The fixed core of a drone's outrunner motor holds the stator and the shaft's bearings. Heights count from the mount's face, which has a 28 mm pilot bore, 1.8 mm deep, and four M4 screws from below on a 36 mm circle. The stator has a 56 mm bore, is 8 mm high and sits at 8 mm; its coils hang 2.5 mm lower, outside a diameter of 62 mm. Two 12 × 24 × 6 mm bearings lie at 0.3 and 13.3 mm with a spacer between them, all fitted from below. The turning bell leaves room up to 23 mm inside a diameter of 52 mm. Thrust pulls the bearings upward with 70 N, the torque reaches 2.5 N m, and cooling air must pass up through the middle of the stator. Yearly need: 600.

Stator seat, bearing bore and pilot must be concentric, so the piece is turned, from 6061, which also carries heat out of the coils.

A 27.9 mm pilot centres it on the mount. The stator is bonded on a 55.94 mm seat, against a shoulder 59 mm across that stays inside the coils. Both bearings share one 24.02 mm bore, which takes adhesive. At its top a 1.2 mm lip, open to 21.5 mm, takes the 70 N.

Four windows between hub and rim let the air through. They leave a 2 mm rim under the stator and four spokes, 9 mm wide. The M4 threads run 8 mm deep into these spokes, with 2.5 mm of metal on each side. Torque loads each screw with only 2.5/(4 × 0.018) = 35 N. Windows and threads are milled from below in one clamping.

CAD program (build123d, mm):

```python
"""Motor base. The mount's face lies at z = 9, so heights here are 9 mm more than those counted from it."""

import math
from build123d import *

SLAB_Z = (1, 9)
MOTOR_PCD = 36
PILOT_D = 28
PILOT_H = 1.5
STATOR_BORE = 56
STATOR_Z = 17
STACK = 8
BASE_D, BASE_HUB_D, BASE_TOP, SPOKE_W = 59, 29, 29.5, 9
BEARING_6901 = (12, 24, 6)
BEARING_Z = (9.3, 22.3)


def polar(r, angle, across=0):
    a = math.radians(angle)
    return r * math.cos(a) - across * math.sin(a), r * math.sin(a) + across * math.cos(a)


def circle_of(diameter, count, start=0):
    return [polar(diameter / 2, start + 360 * k / count) for k in range(count)]


MOTOR_SCREWS = circle_of(MOTOR_PCD, 4, 45)


def turned(outline, axis=Axis.X):
    """A round piece from its half section: (along the axis, diameter)."""
    with BuildPart(mode=Mode.PRIVATE) as round_piece:
        with BuildSketch(Plane.XY if axis == Axis.X else Plane.XZ):
            Polygon(*[(z, d / 2) if axis == Axis.X else (d / 2, z) for z, d in outline], align=None)
        revolve(axis=axis)
    return round_piece.part


BEARING_TOP = BEARING_Z[1] + BEARING_6901[2]
PILOT_Z = SLAB_Z[1] - PILOT_H
BASE_PILOT = [(PILOT_Z, PILOT_D - 0.9), (PILOT_Z + 0.4, PILOT_D - 0.1), (SLAB_Z[1], PILOT_D - 0.1)]
BASE_OUTSIDE = [(SLAB_Z[1], BASE_D), (STATOR_Z, BASE_D), (STATOR_Z, STATOR_BORE - 0.06), (STATOR_Z + STACK - 0.5, STATOR_BORE - 0.06), (STATOR_Z + STACK, STATOR_BORE - 1), (STATOR_Z + STACK, BASE_HUB_D), (BASE_TOP, BASE_HUB_D)]
BASE_INSIDE = [(BASE_TOP, 21.5), (BEARING_TOP, 21.5), (BEARING_TOP, BEARING_6901[1] + 0.02), (PILOT_Z + 0.3, BEARING_6901[1] + 0.02), (PILOT_Z, BEARING_6901[1] + 0.6)]
MOTOR_TAP = 8


def base_window():
    """One of the four air windows between the spokes."""
    with BuildSketch() as window:
        Circle(STATOR_BORE / 2 - 2)
        Circle(BASE_HUB_D / 2 + 0.5, mode=Mode.SUBTRACT)
        with Locations((SPOKE_W / math.sqrt(2), 0)):
            Rectangle(STATOR_BORE, STATOR_BORE, rotation=-45, align=(Align.MIN, Align.MIN), mode=Mode.INTERSECT)
        fillet(window.vertices(), 3.3)
    return window.sketch


window = base_window()
with BuildPart() as base:
    add(turned(BASE_PILOT + BASE_OUTSIDE + BASE_INSIDE, Axis.Z))
    with BuildSketch(), PolarLocations(0, 4):
        add(window)
    extrude(amount=BASE_TOP, mode=Mode.SUBTRACT)
    with Locations(Plane((0, 0, SLAB_Z[1]), (1, 0, 0), (0, 0, -1))), Locations(MOTOR_SCREWS):
        Hole(2, MOTOR_TAP)

result = base.part
```
